Mount a 42 mm gear motor above the wrist bearings of a robot's forearm. The motor has a 22 mm pilot and four M4 threads on a 35 mm circle, and its 10 mm shaft fits a reamed bore in the wrist shaft below. The mount stands on four spacers, 8 mm across and 4 mm high, at 27 mm to the sides of the axis and 17 mm before and behind it; M4 screws go down through them. Torque reaches 13 N m. Inside the forearm there is room for 44 mm to each side of the axis, between the nuts on its side walls, 26 in front and 38 behind. The place is sheltered, and 100 are made a year.

The wrist shaft's reamed bore already centres the motor, so the mount must hold it against turning without forcing it to a second centre. All holes have clearance for that: 22.4 for the pilot and 4.5 for the M4 screws. The motor finds its place on the shaft, and then the screws through the spacers are tightened.

A flat plate is enough. At the spacers, 32 mm from the axis, 13 N m comes to 13 / (4 x 0.032) = 102 N a screw. I take 3 mm 5052 aluminium, laser-cut and tumbled, and leave it uncoated in this sheltered place.

It measures 68 x 48, which keeps 4.75 mm of metal between each spacer's hole and the edge both ways, and 2 mm of air to the forearm's front. The motor's screws go in from below, where the 4 mm spacers leave room for low button heads.

The part in build123d (millimetres):

```python
"""Wrist motor plate."""

import math
from build123d import *

DOWN = (Align.CENTER, Align.CENTER, Align.MAX)
CLEAR = {3: 3.4, 4: 4.5, 5: 5.5, 6: 6.6, 8: 9}  # ISO 273 clearance holes
WRIST_POSTS = [(x, y) for x in (-27, 27) for y in (-17, 17)]
WRIST_PLATE = (68, 48, 3)
WRIST_MOTOR_PCD = 35


def polar(r, degrees):
    return r * math.cos(math.radians(degrees)), r * math.sin(math.radians(degrees))


def bolt_circle(d, count=4, start=45):
    return [polar(d / 2, start + k * 360 / count) for k in range(count)]


def drill(plane, points, d, depth=None):
    """Holes square to a plane: right through, or from the plane to a depth behind it."""
    with Locations(*[plane.location * Pos(*p) for p in points]):
        Cylinder(d / 2, depth or 2000, align=DOWN if depth else Align.CENTER, mode=Mode.SUBTRACT)


with BuildPart() as plate:
    with BuildSketch():
        RectangleRounded(*WRIST_PLATE[:2], 5)
    extrude(amount=WRIST_PLATE[2])
    drill(Plane.XY, [(0, 0)], 22.4)
    drill(Plane.XY, WRIST_POSTS + bolt_circle(WRIST_MOTOR_PCD), CLEAR[4])

result = plate.part
```
